A mat board cutter carries its user's PC tower, 182 wide, 452 deep and 422 mm high and 9 kg, outside the left legs of its stand. The support hangs from the outer face of a horizontal 40 mm square rail, whose centreline is 185 mm above the floor. Three M6 bolts pass through the rail at that height, 63, 193 and 323 mm behind the front face of the front leg. The leg's outer face is flush with the rail's, and from 211 mm above the floor upward a panel's flange lies on it. The tower goes in from the front, where its drives must stay in reach and it may stand proud; plugs and cords need 120 mm behind it. The machine stands indoors, and 120 are needed a year.

The load is 9 kg, or 88 N, about 99 mm out from the rail: 8.7 N m. One sheet of 2 mm DC01, laser-cut, bent and powder coated, takes it. Under the tower about 300 mm of the bend works, with a section modulus of 300 x 2² / 6 = 200 mm³, so the stress is 44 MPa.

The inner wall, 48 mm high, lies against the rail and takes the three bolts 27 mm above the shelf's underside. An equal outer wall keeps the tower from sliding off. The inside width of 211 mm leaves room for the 4 mm bolt heads beside the tower. The back has a lip 26 mm high, low enough for cords to pass over. The front has none, so the tower slides straight in. The shelf is 440 mm long, since the tower may overhang at the front while its centre stays over the sheet.

The model, in OpenSCAD:

```openscad
/*
PC shelf.

x = 0 is the rail's outer face, with the shelf toward -x; y runs backward from 7 mm in front of the front leg's face;
z = 0 is the shelf's underside, 158 mm above the floor.
*/

$fn = 96;
eps = 0.01;

CLEAR = 6.6;  // M6
SHEET = 2;
SIDE_RAIL_Z = 185;
SHELF_W = 215;
SHELF_Y = [-60, 380];
SHELF_Z = 158;
SHELF_LIP = 44;
SHELF_BOLT_Y = [70, 200, 330];

xs = [2 * SHEET - SHELF_W, -2 * SHEET];
ys = [SHELF_Y[0], SHELF_Y[1] - 2 * SHEET];

function mid(span) = (span[0] + span[1]) / 2;
function length(span) = span[1] - span[0];
function polar(r, angle) = r * [cos(angle), sin(angle)];

// A bend of inside radius t and a straight leg, out toward +x and up; its tail laps into the sheet.
module fold(width, leg, t) {
    steps = $fn / 4;
    centre = [0, 2 * t];
    rotate([90, 0, 0])
        linear_extrude(width, center = true)
            polygon([
                [-t, 0],
                for (i = [0 : steps]) centre + polar(2 * t, -90 + 90 * i / steps),
                [2 * t, 2 * t + leg],
                [t, 2 * t + leg],
                for (i = [0 : steps]) centre + polar(t, -90 * i / steps),
                [-t, t]
            ]);
}

difference() {
    union() {
        translate([xs[0], ys[0], 0])
            cube([length(xs), length(ys), SHEET]);

        // side lips
        translate([xs[0], mid(ys), 0])
            rotate([0, 0, 180])
                fold(length(ys), SHELF_LIP, SHEET);
        translate([xs[1], mid(ys), 0])
            fold(length(ys), SHELF_LIP, SHEET);

        // back lip
        translate([mid(xs), ys[1], 0])
            rotate([0, 0, 90])
                fold(length(xs), SHELF_LIP / 2, SHEET);
    }

    // bolts to the side rail
    for (y = SHELF_BOLT_Y)
        translate([-SHEET - eps, y, SIDE_RAIL_Z - SHELF_Z])
            rotate([0, 90, 0])
                cylinder(d = CLEAR, h = SHEET + 2 * eps);
}
```
